Where two links of a robot arm turn against each other, a 1 mm gap stays open. Packing dust must be kept out of it.

- Both links are 160 mm across at the gap.
- The still side has a flat face, with a drive flange of up to 147 mm across inside it.
- The turning side is a plain rim that spans at least 152 to 160 mm across.
- The gap may vary by 0.2 mm.
- Speed is up to 120°/s, through ±180°, for two shifts a day.
- The seal must add almost no drag, since the arm senses contact through its motors. It must not scratch polished aluminium or show as a bulge.
- Indoors, 5 to 40 °C, no hosing.
- Three in each arm, 600 a year.

Dust is the enemy here, not water, so a rubber lip with its drag is more than the gap needs. Soft felt rubs lightly and does not scratch the polished rim.

The ring is 1.5 mm thick and is squeezed by a third in the 1 mm gap. If the gap opens to 1.2 mm, the felt still presses.

Its outside is 159 mm, so it lies 0.5 mm inside the links' edge and does not bulge out. Its inside is 150 mm, which clears the largest drive flange by 1.5 mm all round. That leaves 4.5 mm of width to glue to the still face, and at least 3.5 mm of it runs on the turning rim. At 120°/s the rubbing speed is only 2.1 × 0.08 = 0.17 m/s.

A laser cuts the ring from flat sheet, so 600 a year need no cutting die.

The part in build123d (millimetres):

```python
"""Seam ring 160. Soft black felt that keeps dust out of the gap between two links. It is drawn free: the turning link squeezes it by a third."""

from build123d import *

FELT_W = 4.5
FELT_T = 1.5
FELT_INSET = 0.5


def turned(profile):
    """A closed profile of (radius, z), revolved about z."""
    with BuildPart(mode=Mode.PRIVATE) as part:
        with BuildSketch(Plane.XZ):
            Polygon(*profile, align=None)
        revolve(axis=Axis.Z)
    return part.part


diameter = 160
outer = diameter - 2 * FELT_INSET
inner = diameter - 2 * FELT_INSET - 2 * FELT_W
low = 0
high = FELT_T

result = turned([(inner / 2, low), (outer / 2, low), (outer / 2, high), (inner / 2, high)])
```
